The last motor of a robot arm sticks out of the rear of its tilt housing and needs a watertight enclosure. Measured from the housing's flat rear seat, the motor reaches 74 mm out and is 80 mm square; on one side its plugs stand 55 mm from its axis. Four M5 threads form a 118 × 76 mm rectangle, whose middle is offset 7 mm from the motor's axis toward the plugs, along its short side. A gasket squeezed to 1.2 mm lies on the seat, which surrounds an opening of 90 × 104 mm and reaches out to at least 132 × 118 mm; both are centred on the threads, with the first figure along the rectangle's long side. The housing tilts in a fork 154 mm wide, centred on the motor; the tilt axis runs 52 mm inside the seat, and the fork's root is 169 mm from that axis. Knocks from loads are likely. Some 300 a year are wanted.

Knocks and a warm motor inside call for metal. At this number a sand casting in A356 gives the deep box without a costly tool, and only its rim is milled.

The box is 102 × 116 mm at the rim and 88 mm deep, with 4 mm walls and 1° of draft inside and out. That leaves 11 mm behind the motor and about 5 mm beside its plugs for the leads. When the wrist tilts, the far corners swing at 150 mm, 19 mm clear of the fork's root; on the tighter side the fork is 12 mm away.

The screws lie outside the box, where a driver reaches them, on a 6 mm flange of 132 × 100 mm. It widens only the two sides that don't face the fork's cheeks. A raised field, 42 × 49 mm and 1.5 mm high, marks one side and has no function.

The part in FreeCAD (millimetres):

```python
"""Wrist cap. Its rim lies on z = 0, 1.2 outside the housing's seat, and the box rises toward +z.

The origin is the middle of the four threads; the motor's axis lies at y = -7, and its plugs point to +y.
"""

import FreeCAD as App
import Part
from FreeCAD import Vector
import math

CLEARANCE = {3: 3.4, 4: 4.5, 5: 5.5, 6: 6.6, 8: 9, 10: 11, 12: 13.5, 16: 17.5}


def corners(length, width, x=0, y=0):
    return tuple((x + i * length / 2, y + j * width / 2) for i, j in ((1, 1), (-1, 1), (-1, -1), (1, -1)))


STOCK = 3  # on cast faces that are machined
TILT_EARS = (132, 14)  # width and thickness of the flange under the cap
CAP_SIZE, CAP_HEIGHT, CAP_WALL, CAP_FLANGE = (102, 116), 88, 4, 6
CAP_PANEL = (42, 49, 1.5)  # raised on the side away from the plugs: width, height, thickness
CAP_BOLTS = corners(118, 76)


def oblong(length, width, radius, y=0, z=0):
    """A wire around a rectangle with rounded corners, at level z."""
    arcs = []
    for k, (cx, cy) in enumerate(corners(length - 2 * radius, width - 2 * radius, 0, y)):
        angles = [math.radians(90 * k + a) for a in (0, 45, 90)]
        arcs.append([Vector(cx + radius * math.cos(a), cy + radius * math.sin(a), z) for a in angles])
    edges = []
    for k, arc in enumerate(arcs):
        edges.append(Part.Arc(*arc).toShape())
        edges.append(Part.LineSegment(arc[2], arcs[(k + 1) % 4][0]).toShape())
    return Part.Wire(edges)


def prism(length, width, radius, start, end, draft, y=0):
    """A rounded block that narrows toward the end; its sizes hold at level -STOCK."""
    wires = []
    for z in (start, end):
        inset = (z + STOCK) * math.tan(math.radians(draft))
        wires.append(oblong(length - 2 * inset, width - 2 * inset, radius - inset, y, z))
    return Part.makeLoft(wires, True, True)


def edges_at(part, level):
    """The edges that lie in one level."""
    return [e for e in part.Edges if all(abs(v.Z - level) < 1e-4 for v in e.Vertexes)]


def rounded_prism(length, width, corner, start, end, radius, draft):
    """A boss whose end has rounded edges."""
    boss = prism(length, width, corner, start, end, draft)
    return boss.makeFillet(radius, edges_at(boss, end))


cap = rounded_prism(*CAP_SIZE, 8, 0, CAP_HEIGHT, 2.5, draft=1)
flange = prism(TILT_EARS[0], CAP_SIZE[1] - 16, 8, 0, CAP_FLANGE, draft=2)
panel = prism(CAP_PANEL[0], 6, 1.5, 0, CAP_PANEL[1], draft=1, y=3 - CAP_SIZE[1] / 2 - CAP_PANEL[2])
cap = cap.fuse(flange).fuse(panel).removeSplitter()

cavity = rounded_prism(
    CAP_SIZE[0] - 2 * CAP_WALL, CAP_SIZE[1] - 2 * CAP_WALL, 5, -STOCK, CAP_HEIGHT - CAP_WALL, 2, draft=1
)
cap = cap.cut(cavity)

for x, y in CAP_BOLTS:
    cap = cap.cut(Part.makeCylinder(CLEARANCE[5] / 2, CAP_FLANGE + 2, Vector(x, y, -1)))

result = cap.removeSplitter()
Part.show(result)
```
